This is the lower seat for a roll of stretch film on an upright spindle. The film's pull turns the roll, and the roll must turn your part against a friction ring, so that it doesn't run on.

From the carriage floor upward:
- friction ring, 66 to 90 mm across, 2 mm thick, fixed to the floor
- a fixed boss round the spindle, 60 mm across, 12 mm high
- fixed spindle, 20 mm across
- the card core's lower end at 15 mm; the core is 76 mm inside and 90 mm outside
- from 45 mm up, an aluminium tube, 36 mm inside and 40 mm outside, which turns with your part

The roll weighs up to 18 kg, and a spring adds about 80 N downward. Operators drop rolls on from above, often askew, and pull the empty core off by hand. 200 a year.

The hub slides on a steel spindle and rubs on a friction ring, with no grease near the film. I turn it from acetal, with a 20.5 mm bore.

A 100 mm flange, 13 mm high, stands on the ring and carries the full end of the 90 mm core. Its underside has a recess 66 mm across and 12 mm deep, which clears the fixed boss by 3 mm round and 2 mm above.

The spigot is 75.5 mm across, 0.5 mm under the core's bore, and 20 mm high. Above that it tapers to 40 mm across over 10 mm, flush with the tube. Round the tube a core can be up to 18 mm off centre. A taper of 6 mm a side would guide in only a core that is up to 6 mm off, and would leave a flat ledge, 11.75 mm wide, on which a roll set down askew could land. The full taper lies at 29 degrees to the level, which is still steep enough for card to slide down acetal.

A loose core could slip on the hub and miss the brake. Four sprung ball plungers, in 10 mm holes round the spigot, press into the card. They still let the empty core be pulled off.

On top, a knurled neck of 36.08 mm presses into the aluminium tube.

CAD program (OpenSCAD, mm):

```openscad
// Core hub. z = 0 is its underside, on the friction ring, 2 mm above the carriage floor.

$fn = 192;
eps = 0.01;

CAR_FLOOR = 56;
ROLL_Z = 71;
CORE = 76;
SPINDLE_BOSS = 12;
IDLER_D = 40;  // outside of the aluminium tube, where the taper ends
IDLER_BORE = 36;
TUBE_PLUG = (IDLER_BORE + 0.08) / 2;  // knurled, to grip the drawn tube

HUB_H = ROLL_Z - CAR_FLOOR - 2;
SPIGOT_R = CORE / 2 - 0.25;
DETENT = [10, 13];  // diameter, depth to the cone

module body() {
    rotate_extrude()
        polygon([
            [33, 0], [49.5, 0], [50, 0.5], [50, HUB_H - 0.5], [49.5, HUB_H],
            [SPIGOT_R, HUB_H], [SPIGOT_R, HUB_H + 20], [IDLER_D / 2, HUB_H + 30],
            [TUBE_PLUG, HUB_H + 30], [TUBE_PLUG, HUB_H + 44], [17.5, HUB_H + 45],
            [10.25, HUB_H + 45], [10.25, SPINDLE_BOSS], [33, SPINDLE_BOSS]
        ]);
}

// Drilled down from z = 0, with a conical end.
module detent() {
    rotate_extrude()
        polygon([
            [0, eps], [DETENT[0] / 2, eps],
            [DETENT[0] / 2, -DETENT[1]], [0, -DETENT[1] - 3]
        ]);
}

difference() {
    body();
    for (a = [0, 90, 180, 270])
        rotate([0, 0, a])
            translate([SPIGOT_R, 0, HUB_H + 12])
                rotate([0, 90, 0])
                    detent();
}
```
